Between a palletizing robot's fixed base and its turning waist there is an open gap, which needs a shield against splashes and dirt. The turning reducer case has a seat of Ø343 mm, 13 mm high, under a shoulder of Ø346 that the shield must not overhang. Two M4 threads enter the seat 6 mm below the shoulder, at 30° and 150° round from straight ahead. The base's flat top lies 32 mm below the shoulder, and must stay at least 5 mm clear while the waist turns. The shield carries no load, and is fitted from below before the case meets the base. We need 300 a year.

The shield only has to cover a gap, so a strip of 1.5 mm DC01 sheet is enough. It is laser cut with its holes, rolled to an open ring and painted. The thickness fills the step between Ø343 and Ø346, so the outside ends flush with the shoulder.

The strip is 24 mm high. Its upper 13 mm lie on the seat and 11 mm hang below, which leaves 8 mm above the base.

A gap of 1°, about 3 mm, takes up the error in the rolled length and lets the ring close on its seat. It lies midway round the long side between the screws, so both free ends are held alike. The two holes are Ø4.5 for the M4 screws, 18 mm above the lower edge.

The model, in CadQuery:

```python
"""Waist band. Z counts up from its lower edge, 24 mm below the case's shoulder; X points straight ahead."""

import math
import cadquery as cq

CLEAR = {3: 3.4, 4: 4.5, 5: 5.5, 6: 6.6, 8: 9, 10: 11, 12: 13.5, 16: 17.5, 20: 22}
WAIST_FLANGE_D = 346


def polar(radius, angle, about=(0, 0)):
    return (about[0] + radius * math.cos(math.radians(angle)), about[1] + radius * math.sin(math.radians(angle)))


def radial(r, angle, z, about=(0, 0)):
    return cq.Plane((*polar(r, angle, about), z), (0, 0, 1), (*polar(1, angle), 0))


BAND_SHEET = 1.5
BAND_HEIGHT, BAND_GAP, BAND_SCREWS, BAND_SCREW_Z = 24, 1, (30, 150), 18  # gap and screws in degrees

r = WAIST_FLANGE_D / 2
band = (
    cq.Workplane("XZ")
    .moveTo(r - BAND_SHEET, 0)
    .lineTo(r, 0)
    .lineTo(r, BAND_HEIGHT)
    .lineTo(r - BAND_SHEET, BAND_HEIGHT)
    .close()
    .revolve(360 - BAND_GAP, (0, 0, 0), (0, 1, 0))
    .rotate((0, 0, 0), (0, 0, 1), BAND_GAP / 2 - 90)
)
for angle in BAND_SCREWS:
    band = band.cut(cq.Workplane(radial(r, angle, BAND_SCREW_Z)).circle(CLEAR[4] / 2).extrude(3, both=True))

result = band
```
